- Carries the three lower wheels of one rubber track on a slope mower.
- Datum: middle wheel's axis. Rear axle 272 mm behind; front axle nominally 302.5 mm ahead, adjustable from 312.5 to 272.5 mm to tension and fit the track.
- Wheels: 160 mm diameter, 40 mm tread. Their clamped hub stacks are 74 mm wide, on M12 bolts.
- Two frame tubes, 76 mm wide and 44 mm high, weld to the inboard side, centred 80 mm ahead and 180 mm behind, 5 mm above the axles.
- Tensioner lugs, 46 mm high, weld to both sides 186 mm ahead.
- The track's guide horns pass 61 mm below the axles.
- Worst load: 1,960 N on any one wheel.
- Mud, stones and water; 1,000 a year.

Each axle wants support on both sides, so the beam is a channel open downward: S235 plate of 4.76 mm, laser-cut and folded twice. It is 84 mm wide outside. That leaves 74.5 mm between the legs, which the axle bolts draw in onto the 74 mm hub stacks.

The legs reach 30 mm below the axles, 31 mm clear of the horns that pass under them. At the front end the gap is 21 mm with the wheel at its nominal place; with the wheel right back, to fit the track, the horns pass between the legs. The top web stands 41 mm above the axles, lower than the wheels, so it stops short of the end wheels and has a 152 × 46 mm window for the middle one.

A weak place is where the web ends, 198 mm ahead. With the front wheel at full reach, 1,960 N × 114.5 mm on two legs 60 mm deep gives about 39 MPa.

The front axle runs in slots with 40 mm of travel, 13 mm wide. The other axles have 13 mm holes. The rounded ends of the legs have a 30 mm radius, centred on the rear axle and on the front axle's foremost place.

The part in build123d (millimetres):

```python
"""Beam. Along x, with the axles along y."""

import math
from build123d import *

PLATE_T = 4.76
CLEAR = {3: 3.4, 4: 4.5, 6: 6.6, 8: 9, 10: 11, 12: 13}  # clearance holes by thread
TOP_Z = 562
WHEEL_Y = (-302.5, 0, 272)  # the front idler stands where the track is taut
BEAM_HALF, BEAM_TOP, BEAM_END_R, BEAM_SPAN, BEAM_R = 42, 41, 30, (-198, 194), 4.76
BEAM_LINE = [(BEAM_HALF, -BEAM_END_R), (BEAM_HALF, BEAM_TOP), (-BEAM_HALF, BEAM_TOP), (-BEAM_HALF, -BEAM_END_R)]
WHEEL_SLOT, TENSION_SLOT, TENSION_AHEAD = (46, 152), 40, 10  # 30 back to lever the track on, 10 ahead as it stretches


def toward(point, length, angle):
    return point[0] + length * math.cos(angle), point[1] + length * math.sin(angle)


def folds(line, t, radii):
    """Each bend of a sheet that lies to the left of a line of corners: centre, signed radius of the line, heading before it, turn."""
    headings = [math.atan2(b[1] - a[1], b[0] - a[0]) for a, b in zip(line, line[1:])]
    for corner, before, after, inside in zip(line[1:], headings, headings[1:], radii):
        turn = (after - before + math.pi) % math.tau - math.pi
        r = inside + t if turn > 0 else -inside
        yield toward(toward(corner, -r * math.tan(turn / 2), before), r, before + math.pi / 2), r, before, turn


def folded(line, t, radii):
    """The section of that sheet."""
    bends, skins = list(folds(line, t, radii)), []
    for depth in (0, t):
        here = first = toward(line[0], depth, bends[0][2] + math.pi / 2)
        edges = []
        for centre, r, heading, turn in bends:
            arc = [toward(centre, r - depth, heading + f * turn - math.pi / 2) for f in (0, 0.5, 1)]
            edges += [Edge.make_line(here, arc[0]), Edge.make_three_point_arc(*arc)]
            here = arc[2]
        last = toward(line[-1], depth, heading + turn + math.pi / 2)
        skins.append((first, last, edges + [Edge.make_line(here, last)]))
    (a, b, near), (c, d, far) = skins
    return Face(Wire(near + [Edge.make_line(b, d)] + far + [Edge.make_line(c, a)]))


def between(y0, y1, z0, z1=TOP_Z + 10):
    return [(y0, z0), (y1, z0), (y1, z1), (y0, z1)]


def beam_leg():
    """The beam's outline from the side, up to the top of its web, with the axles at height 0."""
    front = WHEEL_Y[0] - TENSION_AHEAD
    with BuildSketch() as leg:
        with Locations(((front + WHEEL_Y[2]) / 2, 0)):
            SlotCenterToCenter(WHEEL_Y[2] - front, 2 * BEAM_END_R)
        Polygon(*between(*BEAM_SPAN, 0, BEAM_TOP), align=None)
        with Locations((front + TENSION_SLOT / 2, 0)):
            SlotCenterToCenter(TENSION_SLOT, CLEAR[12], mode=Mode.SUBTRACT)
        with Locations(*[(y, 0) for y in WHEEL_Y[1:]]):
            Circle(CLEAR[12] / 2, mode=Mode.SUBTRACT)
    return leg.sketch


leg = beam_leg()
with BuildPart() as beam:
    with BuildSketch(Plane.YZ):
        add(folded(BEAM_LINE, PLATE_T, [BEAM_R] * 2))
    extrude(amount=2 * WHEEL_Y[2], both=True)
    with BuildSketch(Plane.XZ):
        add(leg)
    extrude(amount=2 * BEAM_HALF, both=True, mode=Mode.INTERSECT)
    with BuildSketch(Plane.XY.offset(BEAM_TOP)):
        with Locations((WHEEL_Y[1], 0)):
            RectangleRounded(WHEEL_SLOT[1], WHEEL_SLOT[0], 5)
    extrude(amount=-PLATE_T, mode=Mode.SUBTRACT)

result = beam.part
```
